- Shapes a drone's right wing between two thin bonded skins. Sizes in mm, as outboard of the centreline / ahead of the trailing edge.
- Root rib's outer face at 115. Tip at 650. The leading edge runs from 371 ahead at the root to 200 at 590 outboard; the skins' seam there needs 5 of room for filler.
- Spar tube, 14 diameter, at 165 ahead, ending 540 outboard; it enters from below.
- An elevon's hinge line runs from 149/46 to 552/27. A rear spar lies along it, 4.2 short of both ends, and reaches 7.4 ahead of it.
- Bonded inserts, 20 wide: a fin's foot, 143/56 to 138, and a launch hook's, 165/270 to 330, which bridges the camera's lead. Round ones: 7 at 189/271, 12 at 195.5/319.5.
- Servo frame 68 × 52 at 276/124, turned 2.7 degrees, open below.
- Room for a camera, 38 wide at 193, back to 336.5. Leads run from servo and camera to the root.
- Skins may span 20; air load 0.4 kPa. Yearly need: 300.

Nearly everything that meets this core comes from above or below, so it is routed from a slab of rigid foam. Straight-walled pockets suit a router, and no mould is needed.

Nineteen slots, 20 mm wide, lighten it without leaving the skins a wider span. They stand in rows 25 mm apart on both sides of the spar and leave solid foam round the servo and the inserts. Vents on the underside lead from them to the spar's channel, so that no closed air presses on the bonds.

The nose and tip stop short for the filler. Along the whole nose and right round the tip, the outline is set in 6 mm from the wing's edge, square to it. Inside the 0.5 mm skin that leaves 5.5 mm, where the seam needs 5. An outline only moved 5 mm back and cut off 5 mm in from the tip would leave 4.1 mm along the sweep and about 1.2 mm at the tip's front corner. Pockets for the inserts have 0.1 mm of glue room and 4.2 mm corners that a cutter can reach.

Lead channels are 9 mm wide and open below, so the wires are laid in before the lower skin closes them. The servo's lead shares the spar's channel, under the tube.

The model, in FreeCAD:

```python
"""Right core. x runs along the span from the centreline, outboard negative; y from the trailing edge, ahead negative; z up from the chord plane.
At the end the core is turned 3.4 degrees about x, nose up, to lie on its lower ramp. The pocket walls stand square to the chord plane, so it is routed with that plane level."""

import math
import FreeCAD as App
import Part
from FreeCAD import Vector

PLY = 3
PLAY = 0.2
GLUE = 0.1
SKIN = 0.5
EDGE, RAMP = 0.25, 0.06
TILT = math.degrees(math.atan(RAMP))
UPPER = [(0, 0), (0.006, 0.011), (0.025, 0.024), (0.06, 0.037), (0.12, 0.051), (0.2, 0.061), (0.3, 0.064), (0.45, 0.056), (0.6, 0.038), (0.73, 0.02), (0.84, 0.16 * RAMP)]
LOWER = [(0, 0), (0.006, 0.009), (0.025, 0.018), (0.06, 0.025), (0.12, 0.031), (0.2, 0.035), (0.3, 0.036), (0.42, 0.0335), (0.55, 0.45 * RAMP)]
CENTRE, CHORD, TIP_START, HALF_SPAN = 130, 371, 590, 650
PANEL = [(CENTRE, CHORD), (153, 369.5), (176, 364.5), (222, 350.5), (291, 324.5), (429, 268.5), (TIP_START, 200.5)]  # x, chord
SWEEP, STATIONS = 23, 20
TIP = [(TIP_START, 200.5, 0), (599, 196.5, 3), (609, 191.5, 13.5), (620, 185.5, 29.5), (630, 177.5, 47.5), (639, 167, 68), (645, 155, 86.5), (648.5, 141, 104), (HALF_SPAN, 127, 119)]  # x, nose, tail
BAY_X = 112  # the bay between the root ribs
CORE_END, CORE_TAIL, CORE_NOSE, CORE_CORNER = 630, -16, 6, 4.2  # nose and tip are set in by CORE_NOSE, square to the wing's edge; the tail, as far out as CORE_END, straight ahead by CORE_TAIL
SLOT, SLOT_PITCH = 20, 25  # slots lighten the cores, narrow enough for the skins to span; they run from x to x, row by row from the spar
SLOTS_AHEAD = [[(145, 265), (275, 395), (405, 520)], [(275, 365), (375, 465)], [(275, 405)], [(275, 345)]]
SLOTS_BEHIND = 3 * [[(158, 237), (316, 440), (446, 585)]] + [[(184, 310), (316, 440), (446, 585)]]
VENT_FLOOR = -2
SPAR_D = 14
SPAR_LENGTH = 1080
SPAR_Y = -165
SPAR_Z = 2
LEAD_WAY, LEAD_FLOOR, SERVO_LEAD_X, SERVO_LEAD_Y, CAMERA_LEAD_Y = 9, -5, 304, -213, -290  # channels in the cores
MARK_X = 189
MARK_Y = -271
MARK_D = 7
FIN_X = 143
FIN_TONGUE = (-134, -60)
FOOT_WIDE = 20
FOOT_LAND = 4
HOOK_X = 165
HOOK_FOOT = (-330, -270)
ELEVON_IN = 149
ELEVON_OUT = 552
ELEVON_CHORDS = (46, 27)
SKEW = math.degrees(math.atan2(ELEVON_CHORDS[0] - ELEVON_CHORDS[1], ELEVON_OUT - ELEVON_IN))
HINGE_GAP = 0.4
REAR_SPAR = 7
LINK_AT = 100
SERVO_AHEAD = 76
SERVO_THICK = 10
LUG = 1.5
SERVO_LUGS = [(12, 11.5), (12, -26.5), (38, -7.5)]
POCKET_AT, POCKET, POCKET_R = (23, -7.5), (68, 52), 5
CAMERA_X = -193
NOTCH_Y = -339.5
PLATE_SCREW = (-195.5, -319.5)
PLUG_D = 12
CAMERA_ROOM = 38
REACH = 30  # well clear of the skins, above and below the chord plane


def rounded(block, r):
    """A block with its upright edges rounded."""
    return block.makeFillet(r, [e for e in block.Edges if e.BoundBox.ZLength > 1])


def between(xs, ys, r, floor=REACH):
    """A pocket from its limits, open below."""
    return rounded(Part.makeBox(xs[1] - xs[0], ys[1] - ys[0], floor + REACH, Vector(xs[0], ys[0], -REACH)), r)


def bore(x, y, r):
    """A round hole right through."""
    return Part.makeCylinder(r, 2 * REACH, Vector(x, y, -REACH))


def spline(points, start, end, steps):
    """A smooth cubic that passes the points at the given parameters, with its derivatives at start and end."""
    spans = [b - a for a, b in zip(steps, steps[1:])]
    slopes = [(b - a) * (1 / h) for a, b, h in zip(points, points[1:], spans)]
    speeds, shares = [start], [0]
    for i in range(1, len(spans)):
        before, after = spans[i - 1], spans[i]
        pivot = 2 * (before + after) - after * shares[-1]
        shares.append(before / pivot)
        speeds.append(((slopes[i - 1] * after + slopes[i] * before) * 3 - speeds[-1] * after) * (1 / pivot))
    speeds.append(end)
    for i in range(len(spans) - 1, 0, -1):
        speeds[i] = speeds[i] - speeds[i + 1] * shares[i]

    poles = [points[0], points[0] + start * (spans[0] / 3)]
    for i in range(1, len(spans)):
        a = points[i] + speeds[i] * (spans[i] / 3)
        b = points[i + 1] - speeds[i + 1] * (spans[i] / 3)
        poles.append(a - (b - a) * (spans[i - 1] / spans[i]))
    poles += [points[-1] - end * (spans[-1] / 3), points[-1]]
    curve = Part.BSplineCurve()
    curve.buildFromPolesMultsKnots(poles, [4] + [1] * (len(points) - 2) + [4], steps, False, 3)
    return curve


def foil(x, nose, tail, side, inset):
    """Half a section at x, above (side 1) or below the chord plane, inset from the outer face."""
    shares, chord, out = UPPER if side > 0 else LOWER, nose - tail - 2 * SKIN, SKIN - inset
    points = [Vector(x, SKIN - nose + s * chord, side * (h * chord + EDGE * min(1, 8 * s))) for s, h in shares]
    steps, rise, aft = [math.sqrt(s) for s, _ in shares], Vector(0, 0, side), Vector(0, 1, -side * RAMP).normalize()
    ways = [rise, *((b - a).normalize() + (c - b).normalize() for a, b, c in zip(points, points[1:], points[2:])), aft]
    points = [p + Vector(0, -w.z, w.y).normalize() * (out * side) for p, w in zip(points, ways)]
    curve = spline(points, rise * (points[1].z * side / steps[1]), aft * (2 * steps[-1] * chord), steps)
    end = -tail - max(inset, 0)
    corners = [points[-1], points[-1] + aft * ((end - points[-1].y) / aft.y), Vector(x, end, 0), points[0]]
    return Part.Wire([curve.toShape(), *Part.makePolygon(corners).Edges])


def loft(sections):
    return Part.makeLoft(sections, True, False, False, 8)


def centre_body(side, inset):
    return Part.Face(foil(-CENTRE, CHORD, 0, side, inset)).extrude(Vector(2 * CENTRE, 0, 0))


def leading_edge():
    """The left panel's leading edge in plan; its parameter runs evenly with x."""
    return spline([Vector(x, -chord, 0) for x, chord in PANEL], Vector(1, 0, 0), Vector(1, math.tan(math.radians(SWEEP)), 0), [x for x, _ in PANEL])


def panel_body(side, inset):
    edge = leading_edge()
    stations = [edge.value(CENTRE + (TIP_START - CENTRE) * k / STATIONS) for k in range(STATIONS + 1)]
    return loft([foil(p.x, -p.y, 0, side, inset) for p in stations])


def tip_body(side, inset):
    return loft([foil(x - inset / 2 * ((x - TIP_START) / (HALF_SPAN - TIP_START)) ** 12, nose, tail, side, inset) for x, nose, tail in TIP])


def servo_place():
    """On the left servo's shaft, in the plane of the linkage, x along the hinge line."""
    hinge = App.Placement(Vector(ELEVON_IN, -ELEVON_CHORDS[0], 0), App.Rotation(Vector(0, 0, 1), SKEW))
    return hinge * App.Placement(Vector(LINK_AT, -SERVO_AHEAD, 0), App.Rotation())


def hinge_band(front, back):
    """A strip along the left hinge, from front to back of the line."""
    slope, stretch = math.tan(math.radians(SKEW)), 1 / math.cos(math.radians(SKEW))
    corners = [(ELEVON_IN, front), (ELEVON_OUT, front), (ELEVON_OUT, back), (ELEVON_IN, back), (ELEVON_IN, front)]
    outline = Part.makePolygon([Vector(x, -ELEVON_CHORDS[0] + (x - ELEVON_IN) * slope + v * stretch, -REACH) for x, v in corners])
    return Part.Face(outline).extrude(Vector(0, 0, 2 * REACH))


def channel(points, floor, wide=LEAD_WAY):
    """A routed channel with round ends, open below. It turns square corners."""
    r = wide / 2
    points = [Vector(x, y, floor) for x, y in points]
    loop = points + points[-2:0:-1]  # there and back, with the wall on the right
    edges, ends = [], []
    for a, b, c in zip(loop[-1:] + loop, loop, loop[1:] + loop[:1]):
        u, v = (b - a).normalize(), (c - b).normalize()
        start, end = b + Vector(u.y, -u.x, 0) * r, b + Vector(v.y, -v.x, 0) * r
        if u.cross(v).z < -0.5:
            start = end = start + end - b
        else:
            edges.append(Part.Arc(start, b + (u - v).normalize() * r, end).toShape())
        ends.append((start, end))
    for (_, a), (b, _) in zip(ends, ends[1:] + ends[:1]):
        edges.append(Part.LineSegment(a, b).toShape())
    outline = Part.Wire(Part.sortEdges(edges)[0])
    return Part.Face(outline).extrude(Vector(0, 0, -REACH - floor))


def camera_room():
    return between((CAMERA_X - CAMERA_ROOM / 2, CAMERA_X + CAMERA_ROOM / 2), (-CHORD - 20, NOTCH_Y + 3), CORE_CORNER)


def core_slots():
    """The lightening slots of an outer core, as (start, end, y)."""
    sides = ((SLOTS_AHEAD, -1), (SLOTS_BEHIND, 1))
    return [(start, end, SPAR_Y + way * k * SLOT_PITCH) for rows, way in sides for k, row in enumerate(rows, 1) for start, end in row]


def core_edge():
    """Points on the left core's edge in plan, along the nose, round the tip and back to the tail."""
    nose = leading_edge().discretize(Number=STATIONS + 1)[:STATIONS]
    wing = [Vector(BAY_X + PLY, -CHORD, 0), *nose, *(Vector(x, -y, 0) for x, y, _ in TIP), *(Vector(x, -y, 0) for x, _, y in reversed(TIP) if x >= CORE_END)]
    ways = [(b - a).normalize() + (c - b).normalize() for a, b, c in zip(wing, wing[1:], wing[2:])]
    inset = [p + Vector(-w.y, w.x, 0).normalize() * CORE_NOSE for p, w in zip(wing[1:], ways)]
    return [*inset, *(Vector(x, CORE_TAIL - y, 0) for x, _, y in reversed(TIP) if x <= CORE_END)]


def core_blank():
    """The left core's outline, cut square. Its nose and tip stop short, for a bead of filled epoxy that backs the skins' seam"""
    root = BAY_X + PLY
    points = core_edge()
    edge = Part.BSplineCurve()
    edge.interpolate(points)
    sides = Part.makePolygon([points[-1], Vector(root, CORE_TAIL, 0), Vector(root, CORE_NOSE - CHORD, 0), points[0]])
    plan = Part.Face(Part.Wire([edge.toShape(), *sides.Edges]))
    return plan.extrude(Vector(0, 0, REACH)).fuse(plan.extrude(Vector(0, 0, -REACH))).removeSplitter()


def core_holes():
    """All that goes right through the left core."""
    foot = FOOT_WIDE / 2 + GLUE
    land = FOOT_LAND + GLUE
    holes = [rounded(hinge_band(-HINGE_GAP - REAR_SPAR, 60), CORE_CORNER),
             bore(MARK_X, MARK_Y, MARK_D / 2 + GLUE),
             between((FIN_X - foot, FIN_X + foot), (FIN_TONGUE[0] - land, FIN_TONGUE[1] + land), CORE_CORNER),
             between((HOOK_X - foot, HOOK_X + foot), (HOOK_FOOT[0] - GLUE, HOOK_FOOT[1] + GLUE), CORE_CORNER)]
    for start, end, y in core_slots():
        holes.append(channel([(start + SLOT / 2, y), (end - SLOT / 2, y)], REACH, SLOT))
    return holes


def bay_pockets(place):
    """The seat of a servo frame, and the room behind it."""
    (x, y), wide, deep = POCKET_AT, POCKET[0] / 2 + PLAY, POCKET[1] / 2 + PLAY
    seat = between((x - wide, x + wide), (y - deep, y + deep), POCKET_R + PLAY, LUG / 2 + PLY)
    room = between((-5, SERVO_LUGS[2][0] + 4), (SERVO_LUGS[1][1] - 3.5, SERVO_LUGS[0][1] + 3.5), CORE_CORNER, SERVO_THICK / 2 + 1)
    return [seat.transformed(place.toMatrix()), room.transformed(place.toMatrix())]


def core_pockets():
    """Pockets in the underside of the left core. Every slot breathes into the bay through a vent"""
    pockets = [*bay_pockets(servo_place()),
               channel([(SERVO_LEAD_X, SPAR_Y + 24), (SERVO_LEAD_X, SPAR_Y)], VENT_FLOOR),
               channel([(CENTRE, SPAR_Y), (CENTRE, SERVO_LEAD_Y), (BAY_X, SERVO_LEAD_Y)], LEAD_FLOOR)]
    for rows, way in ((SLOTS_AHEAD, -1), (SLOTS_BEHIND, 1)):
        for x in ((start + end) / 2 for start, end in rows[0]):
            reach = sum(any(start < x < end for start, end in row) for row in rows)
            pockets.append(channel([(x, SPAR_Y), (x, SPAR_Y + way * reach * SLOT_PITCH)], VENT_FLOOR))
    return pockets


def core_body():
    inset = SKIN + GLUE
    upper, lower = [centre_body(side, inset).fuse([panel_body(side, inset), tip_body(side, inset)]) for side in (1, -1)]
    return upper.fuse(lower)


def spar_channel():
    """The left half, open below, with a round floor and a round end; the servo lead runs under the spar."""
    r = SPAR_D / 2 + GLUE
    end, low = SPAR_LENGTH / 2, SPAR_Z - 30

    arc = Part.Arc(Vector(0, SPAR_Y - r, SPAR_Z), Vector(0, SPAR_Y, SPAR_Z + r), Vector(0, SPAR_Y + r, SPAR_Z)).toShape()
    sides = Part.makePolygon([Vector(0, SPAR_Y + r, SPAR_Z), Vector(0, SPAR_Y + r, low), Vector(0, SPAR_Y - r, low), Vector(0, SPAR_Y - r, SPAR_Z)])
    straight = Part.Face(Part.Wire([arc, *sides.Edges])).extrude(Vector(end, 0, 0))

    k = r * math.sqrt(0.5)
    arc = Part.Arc(Vector(end, SPAR_Y - r, SPAR_Z), Vector(end, SPAR_Y - k, SPAR_Z + k), Vector(end, SPAR_Y, SPAR_Z + r)).toShape()
    sides = Part.makePolygon([Vector(end, SPAR_Y, SPAR_Z + r), Vector(end, SPAR_Y, low), Vector(end, SPAR_Y - r, low), Vector(end, SPAR_Y - r, SPAR_Z)])
    cap = Part.Face(Part.Wire([arc, *sides.Edges])).revolve(Vector(end, SPAR_Y, 0), Vector(0, 0, 1), 180)
    return straight.fuse(cap)


# drawn as a left core, then mirrored
piece = core_body().common(core_blank()).cut(core_holes())
piece = piece.cut(spar_channel())
for pocket in core_pockets():
    piece = piece.cut(pocket)
piece = piece.mirror(Vector(0, 0, 0), Vector(1, 0, 0))

# the camera is in the right wing only
turn = CAMERA_X + 10
piece = piece.cut(camera_room())
piece = piece.cut(bore(*PLATE_SCREW, PLUG_D / 2 + GLUE))
piece = piece.cut(channel([(turn, NOTCH_Y), (turn, CAMERA_LEAD_Y), (-BAY_X, CAMERA_LEAD_Y)], LEAD_FLOOR))

result = piece.rotated(Vector(0, 0, 0), Vector(1, 0, 0), -TILT)
Part.show(result)
```
